This is the roof of a flail mower's head. It keeps stones in, guides the clippings over the rotor and ties the head together.

All sizes are from the rotor's axis, with the head level. The flail tips sweep a radius of 137 at 44 m/s; leave at least 25 outside them for clippings. The side plates' inner faces are 500 to each side, and their outlines reach at least 188 up and 237 back. Hinged flaps close the front and rear. They hang on rods 216 ahead and 141 up, and 219 behind and 37 down, in eyes of 20 diameter. Cover everything between the two rods. Two lifting arms, 312 to 320 out on each side, and two levers, 16 to 22 out, stand on the outside at the upper rear. They carry the 80 kg head with about 350 N m. 200 a year.

A rolled shell would follow the flails more closely, but arms and levers sit better on flats, and a few press-brake bends are quicker than rolling a metre of plate. I use one sheet of 4 mm S235, 1,000 wide, to stand up to stones and take the welds.

The inside faces lie 169 from the axis, 32 outside the flail tips. From the front a flat top runs back, then two bends of 30 degrees bring the sheet down behind the rotor. A last bend of 40 degrees the other way turns out a lip 46 long, which ends above the rear flap rod and stiffens that edge. The outside reaches 173 up and 234 back, within the side plates. All bends have an inside radius of 5. The lip has four 9 mm holes. The hood is laser cut, bent, welded into the head and powder coated.

The bent sheet alone doesn't keep every stone in: it leaves 18 open between the front edge and the flap eyes below it, and 24 between the lip and the rear eyes, and as the flails run forward over the top, a stone can fly straight out ahead. So after bending, a 4 mm strip, 1,000 long, is welded on edge under each of these two edges, 14 deep at the front and 20 deep at the lip. That leaves about 4 over the eyes, and at least 1.5 over the 24 mm washers between them.

The model, in CadQuery:

```python
"""Hood."""

from math import atan2, cos, degrees, radians, sin
import cadquery as cq


def polar(r, angle, centre=(0, 0)):
    return (centre[0] + r * cos(radians(angle)), centre[1] + r * sin(radians(angle)))


SIDES = (1, -1)  # left, right
CLEAR = {4: 4.5, 5: 5.5, 6: 6.6, 8: 9, 10: 11, 12: 13}  # clearance holes, ISO 273
PLATE = 4
BEND_R = 5  # inside radius in 3 and 4 mm plate
HEAD_W = 1000
HOOD_R, HOOD_NOSE, HOOD_FACET, HOOD_HEEL, HOOD_LIP, LIP_ANGLE = 169, -218, 30, 132, 46, -20
LIP_HOLE_XS = (300, 478)
FRONT_STRIP, LIP_STRIP = 14, 20  # depth of the welded strips that keep stones from flying out over the flap eyes


def contour(*corners):
    """A polygon across the full width of the head; a third number rounds that corner."""
    body = (
        cq.Workplane("YZ", origin=(-HEAD_W / 2, 0, 0))
        .polyline([c[:2] for c in corners])
        .close()
        .extrude(HEAD_W)
    )
    for c in corners:
        if len(c) > 2 and c[2]:
            body = body.edges(cq.selectors.NearestToPointSelector((0, c[0], c[1]))).fillet(c[2])
    return body


def bent(line, t, r):
    """A sheet of thickness t whose left face runs along line, bent to the inside radius r."""
    heads = [atan2(b[1] - a[1], b[0] - a[0]) for a, b in zip(line, line[1:])]
    left, right = [], []
    for point, come, go in zip(line, [heads[0], *heads], [*heads, heads[-1]]):
        turn = atan2(sin(go - come), cos(go - come))
        radii = (0, 0) if abs(turn) < 1e-6 else (r, r + t) if turn > 0 else (r + t, r)
        left.append((*point, radii[0]))
        right.append((*polar(t / cos(turn / 2), degrees(come + turn / 2) - 90, point), radii[1]))
    return contour(*left, *reversed(right))


def hood_line(r):
    """The corners of the hood's face that lies r from the rotor's axis, from the nose back to the heel."""
    corner = r / cos(radians(HOOD_FACET / 2))
    crest = polar(corner, 90 - 1.5 * HOOD_FACET)
    return [(HOOD_NOSE, r), polar(corner, 90 - HOOD_FACET / 2), crest, polar(HOOD_HEEL, -2 * HOOD_FACET, crest)]


line = hood_line(HOOD_R)
edge = polar(HOOD_LIP, LIP_ANGLE, line[-1])
lip_plane = cq.Plane(
    origin=(0, *polar(HOOD_LIP / 2, LIP_ANGLE, line[-1])),
    xDir=(1, 0, 0),
    normal=(0, *polar(1, LIP_ANGLE + 90)),
)
lip_holes = (
    cq.Workplane(lip_plane)
    .pushPoints([(s * x, 0) for s in SIDES for x in LIP_HOLE_XS])
    .circle(CLEAR[8] / 2)
    .extrude(PLATE)
)

result = (
    bent([*line, edge][::-1], PLATE, BEND_R)
    .union(bent([polar(FRONT_STRIP, -90, line[0]), line[0]], PLATE, BEND_R))
    .union(bent([edge, polar(LIP_STRIP, LIP_ANGLE - 90, edge)], PLATE, BEND_R))
    .cut(lip_holes)
)
```
